- Job: in a spoke tension meter, carries a small post that presses on the spoke and, far from the pivot, the pointer that shows its movement.
- Datum: pivot axis, seen from the front, at rest; x right, y up, mm.
- Pivot bush: 8.03 tail at (0, 0).
- Spoke post: 3.95 tail at (-8.8, -3.8); 100 N.
- Spring stud: 4.03 tail at (-23.8, 29.0), spread to 5 across in front; must not turn.
- Pointer spacer: 5.03 spigot, 2.7 long, at (-49.4, 152.2); the end stop acts here.
- Hand grip: 3.3 groove, M2.5 screw at (-62.5, 51), bearing 5 outward at 209°; the grip's back is 3 inward of the screw. The hand pushes the opposite way with up to 200 N.
- Motion: 32.7° clockwise. The grip then must clear the frame's neck, whose left edge is at x = -18.
- An 8 mm frame stud at (35.8, 12.7) crosses the lever's plane.
- Oily hands; 4,000 a year; light.

A flat 3 mm plate of 6061-T6 carries all five fittings. It suits the 3.3 mm groove, covers the 2.7 mm spigot and holds more than one diameter of M2.5 thread.

The arm is bent like an elbow. From the hub it runs out to the left, where the hand needs the grip, and then back to the pointer. After the full swing the grip's screw is at x = -25 and the grip's back at x = -22, still 4 mm from the neck. The hub stays small on the right, so it swings clear of the frame stud.

A 200 N squeeze acts 75 mm from the pivot: 15 N m, or 94 N at the stop 160 mm out. At the grip that bends the arm with about 8.7 N m. The arm is some 28 mm wide there, so the stress is near 22 MPa.

The outline is laser cut, the holes are made in one jig so their spacing holds, and the plate is anodised red. A raised tab on the edge takes the grip's push.

The part in CadQuery (millimetres):

```python
"""Lever."""

from math import cos, radians, sin
import cadquery as cq


def polar(r, angle, about=(0, 0)):
    return about[0] + r * cos(radians(angle)), about[1] + r * sin(radians(angle))


PLATE_T = 3
ARC_R = 160
ZERO = 108
POINTER_AT = polar(ARC_R, ZERO)
TIP_R, TIP_OUTER, TIP_INNER = 7.5, 57, 66  # the tip, and the headings of the two edges that meet it
OUTER_END, INNER_END = polar(TIP_R, TIP_OUTER + 90, POINTER_AT), polar(TIP_R, TIP_INNER - 90, POINTER_AT)
HUB_R = 11
LEVER_CORNERS = [
    (polar(-70.5, TIP_OUTER, OUTER_END), 20), ((-42.5, 16), 3),
    ((-7.5, 14), 3), ((-16, -7), 5), ((HUB_R, -14), HUB_R), ((HUB_R, 18), 10),
    ((-22.5, 37.5), 20), (polar(-51.5, TIP_INNER, INNER_END), 20)]
MOVING_AT = polar(9.6, 203)
TAIL_HOLE = 4
SPIGOT_HOLE = 5
BUSH_HOLE = 8
STUD_HEAD_D = 5
STUD_R, STUD_ANGLE = 37.5, 129.3
STUD_AT = polar(STUD_R, STUD_ANGLE)
SEAT_X, SEAT_L, SEAT_R = 5, 36, 2  # the plate's tab that the groove's floor bears on
GRIP_THREAD = 2.5
LEVER_GRIP = ((-62.5, 51), 209)


def round_corners(plate, corners):
    for (x, y), radius in corners:
        plate = plate.edges(cq.selectors.NearestToPointSelector((x, y, PLATE_T / 2))).fillet(radius)
    return plate


def add_grip_seat(plate, place, angle):
    seat = (
        cq.Workplane(cq.Plane(origin=(*place, 0), xDir=(*polar(1, angle - 90), 0), normal=(0, 0, 1)))
        .polyline([
            (-SEAT_L / 2, 0), (SEAT_L / 2, 0),
            (SEAT_L / 2 - SEAT_X, SEAT_X), (SEAT_X - SEAT_L / 2, SEAT_X)])
        .close()
        .extrude(PLATE_T)
    )
    middle = cq.Vector(*place, PLATE_T / 2)
    return (
        plate.union(seat)
        .edges("|Z")
        .filter(lambda e: (e.Center() - middle).Length < SEAT_L / 2)
        .fillet(SEAT_R)
    )


def add_holes(plate, *holes):
    top = plate.faces(">Z").workplane(origin=(0, 0, 0))
    for place, d in holes:
        top = top.pushPoints([place]).hole(d)
    return top


def add_stud_hole(plate, place):
    return (
        plate.faces(">Z").workplane(origin=(0, 0, 0))
        .pushPoints([place])
        .cskHole(TAIL_HOLE, STUD_HEAD_D, 90)
    )


lever = (
    cq.Workplane("XY")
    .polyline([OUTER_END, *[place for place, _ in LEVER_CORNERS], INNER_END])
    .threePointArc(polar(TIP_R, TIP_INNER, POINTER_AT), OUTER_END)
    .close()
    .extrude(PLATE_T)
)
lever = round_corners(lever, LEVER_CORNERS)
lever = add_grip_seat(lever, *LEVER_GRIP)
lever = add_holes(
    lever,
    ((0, 0), BUSH_HOLE), (MOVING_AT, TAIL_HOLE), (POINTER_AT, SPIGOT_HOLE), (LEVER_GRIP[0], GRIP_THREAD))
lever = add_stud_hole(lever, STUD_AT)

result = lever
```
